Two rails carry the drone's tank and landing gear. They need a beam between them at front and rear, to hold them parallel and to carry the spray controller's box.

Take z = 0 at the top of the rails' inner flanges and y = 0 midway. The flanges begin at y = ±138. The rails' side walls lean inward as they rise: they stand at y = ±178 at z = 0, ±172 at z = 20 and ±167 at their top, z = 40.5. Each flange is 5 mm thick and has M5 threads at y = ±145 and ±159, on the beam's centre line. The box's mounting face lies at z = 20.5, and is held by M4 screws at y = ±58.

A tie lower down normally stops the landing gear from spreading. Should it go slack, a level landing at 104 kg puts 510 N on each side, 130 mm outside the rail. Shared by two beams, that is 33 N m in each. Weight counts. Spray and washing water reach it. Build quantity is 16,000 a year.

A straight beam with a constant bending moment wants a constant section, so I saw it from stock box tube, 30 × 20 × 1.2 mm in 6063-T6, and drill and anodise it. No tool is needed beyond a drilling jig.

The 20 mm height brings its top to the box's face, with 0.5 mm left for the heads of blind rivet nuts in two 6 mm holes at y = ±58. It is 340 mm long, which clears the rails' walls by about 2 mm at each end. The rails' tops stand only 334 mm apart, so it can't be lowered straight between them, and goes in before the second rail. To replace one between fixed rails, lower it turned by 20° in plan, where it spans 330 mm, and swing it square on the flanges: its diagonal is 341 mm, and the walls there stand at least 344 mm apart.

The M5 screws must pull on the lower wall, not crush the tube. So the lower wall has 5.5 mm holes, and the upper one 10.5 mm holes that let the heads through. The 27.6 mm inside width leaves room for a spreader plate under the heads.

Those holes make the weakest section: 33 N m over a modulus of about 540 mm³ is 61 MPa, well within what 6063-T6 carries.

The part in build123d (millimetres):

```python
"""Cross member."""

from collections import namedtuple
from build123d import *

BOTH = (-1, 1)
COARSE = {3: 0.5, 4: 0.7, 5: 0.8, 6: 1, 8: 1.25, 10: 1.5}
CROSS_SECTION = (30, 20, 1.2)
CROSS_REACH = 170
CROSS_SCREW_Y = (145, 159)
Z = Vector(0, 0, 1)
CUT = Mode.SUBTRACT
Hole = namedtuple("Hole", "at along d depth kind", defaults=["drill"])  # kind: drill, tap, ream, or flat for a spot face


def side(y):
    """Sketched in x and z; a positive extrusion goes toward -y."""
    return Plane.XZ.offset(-y)


def outline(plane, points, radius=0):
    """A polygon with round corners; a third number on a point is that corner's own radius."""
    clockwise = sum(a[0] * b[1] - a[1] * b[0] for a, b in zip(points, [*points[1:], points[0]])) < 0
    with BuildSketch(plane) as sketch:
        Polygon(*[tuple(p[:2]) for p in (reversed(points) if clockwise else points)], align=None)
        for p in points:
            if r := p[2] if len(p) > 2 else radius:
                fillet(sketch.vertices().sort_by_distance((p[0], p[1], 0))[0], r)
    return sketch.sketch


def slab(plane, a0, a1, b0, b1, radius=0):
    return outline(plane, [(a0, b0), (a1, b0), (a1, b1), (a0, b1)], radius)


def turned(points, radius=0):
    """The half section (r, z) of a piece that is revolved about z."""
    return outline(Plane.XZ, points, radius)


def drills(holes):
    """What drill, tap and reamer take out. Threads stand at their major diameter, with the tap drill running on."""
    cutters = []
    for at, along, d, depth, kind in holes:
        r, deep = ((d - COARSE[d]) / 2, depth + 2 * COARSE[d]) if kind == "tap" else (d / 2, depth)
        run_on = [(r, depth), (r, deep)] if kind == "tap" else []
        with BuildPart() as cutter:
            revolve(turned([(0, -0.5), (d / 2, -0.5), (d / 2, depth), *run_on, (0, deep + (0 if kind == "flat" else 0.6 * r))]))
        cutters.append(Plane(at, z_dir=along) * cutter.part)
    return cutters


SPRAY_BOX_FIXINGS = (-58, 58)
CROSS_MEMBER_HOLES = [*[Hole((0, s * y, z), way, d, 3) for y in CROSS_SCREW_Y for s in BOTH for z, way, d in ((0, Z, 5.5), (CROSS_SECTION[1], -Z, 10.5))],
                      *[Hole((0, y, CROSS_SECTION[1]), -Z, 6, 3) for y in SPRAY_BOX_FIXINGS]]

w, h, t = CROSS_SECTION
with BuildPart() as part:
    extrude(slab(side(0), -w / 2, w / 2, 0, h), CROSS_REACH, both=True)
    extrude(slab(side(0), t - w / 2, w / 2 - t, t, h - t), CROSS_REACH, both=True, mode=CUT)
    add(drills(CROSS_MEMBER_HOLES), mode=CUT)

result = part.part
```
